- Joins a hydraulic cylinder that tilts a forklift's mast to its lugs. The same pin serves the cylinder's foot on the frame and its rod eye on the mast.
- Datum: the outer face of the outer lug. That lug is 20 mm thick, then comes a 35 mm gap, then an inner lug of 20 mm at the foot and 40 mm at the mast.
- All bores are 30 mm. The cylinder's eye is 34 mm wide and greased through its own nipple.
- The pin can be reached only from the outer side.
- Load: 88 kN, from an 80 mm bore at 17.5 MPa, reversing as the mast tilts.
- The eye turns through up to 17° on the pin; the pin must not turn in the lugs or work out.
- Four in each truck, 1200 a year.

With access from one side only, the pin needs a head that also locks it. The head is 62 mm across and 8 mm thick, with a 9 mm hole 23 mm off the axis. An M8 screw through it into the outer lug stops the pin both turning and backing out.

The shank is 29.92 mm in diameter, a sliding fit in the 30 mm bores. It is 74 mm long, so it ends 1 mm inside the 75 mm stack at the foot, and a 1.5 mm chamfer leads it in.

At 88 kN the two shear planes see 63 MPa and the eye presses with 86 MPa. Bending governs: 44 kN × 19 mm = 836 N·m, or about 320 MPa at the surface. I therefore turn it from C45 and induction harden it, which puts the strength at the skin, where bending and wear are worst. Grinding then gives the fit.

The model, in build123d:

```python
"""Tilt pin."""

import math
from build123d import *

LUG_T = 20
EYE_GAP = 35
PIN_D = 30
PIN_PLAY = 0.08
PIN_HEAD = 32
PIN_HEAD_T = 8
KEEPER_R = 8
CLEAR = {3: 3.4, 4: 4.5, 6: 6.6, 8: 9, 10: 11, 12: 13.5, 16: 17.5, 20: 22, 24: 26}
CUT = Mode.SUBTRACT


def polar(r, angle, about=(0, 0)):
    return about[0] + r * math.cos(math.radians(angle)), about[1] + r * math.sin(math.radians(angle))


def line_through(corners, closed):
    """Edges through corners (u, v), rounded corners (u, v, radius) and middles of arcs (u, v, "arc")."""
    spots, count, stops = [Vector(c[0], c[1]) for c in corners], len(corners), []
    for k, (corner, spot) in enumerate(zip(corners, spots)):
        radius = corner[2] if len(corner) > 2 else 0
        if radius and radius != "arc":
            back, on = (spots[k - 1] - spot).normalized(), (spots[(k + 1) % count] - spot).normalized()
            half = math.radians(back.get_angle(on)) / 2
            middle = spot + (back + on).normalized() * (radius / math.sin(half) - radius)
            stops += [(spot + back * radius / math.tan(half), False), (middle, True), (spot + on * radius / math.tan(half), False)]
        else:
            stops.append((spot, radius == "arc"))
    stops += stops[:closed]
    edges = []
    for k, (spot, middle) in enumerate(stops[:-1]):
        if middle:
            edges.append(Edge.make_three_point_arc(stops[k - 1][0], spot, stops[k + 1][0]))
        elif not stops[k + 1][1] and (stops[k + 1][0] - spot).length > 1e-6:
            edges.append(Edge.make_line(spot, stops[k + 1][0]))
    return Wire(edges)


def outline(*corners):
    """A sketch in the XY plane that faces +z."""
    face = Face(line_through(corners, True))
    return face if face.normal_at().Z > 0 else -face


def holes(d, points, plane=Location(), depth=None):
    """Holes at points of a plane: right through, or from the plane to a depth along its normal."""
    start, length = (-3000, 6000) if depth is None else (min(depth, 0), abs(depth))
    add([plane * Pos(*p, start) * Solid.make_cylinder(d / 2, length) for p in points], mode=CUT)


def turned(*corners, on=Location(), mode=Mode.ADD):
    """A body of revolution from its half section (r, z), about the z axis of a place."""
    add(on * Solid.revolve(Plane.XZ * outline(*corners), 360, Axis.Z), mode=mode)


def keeper(pin, d, angle):
    """Where the screw through a pin's head stands."""
    return polar(d / 2 + KEEPER_R, angle, pin)


d = PIN_D
length = 2 * LUG_T + EYE_GAP - 1

r, head = (d - PIN_PLAY) / 2, (d + PIN_HEAD) / 2
with BuildPart() as pin:
    turned((0, -length), (r - 1.5, -length), (r, 1.5 - length), (r, 0), (head, 0), (head, PIN_HEAD_T - 1), (head - 1, PIN_HEAD_T), (0, PIN_HEAD_T))
    holes(CLEAR[8], [keeper((0, 0), d, 0)])

result = pin.part
```
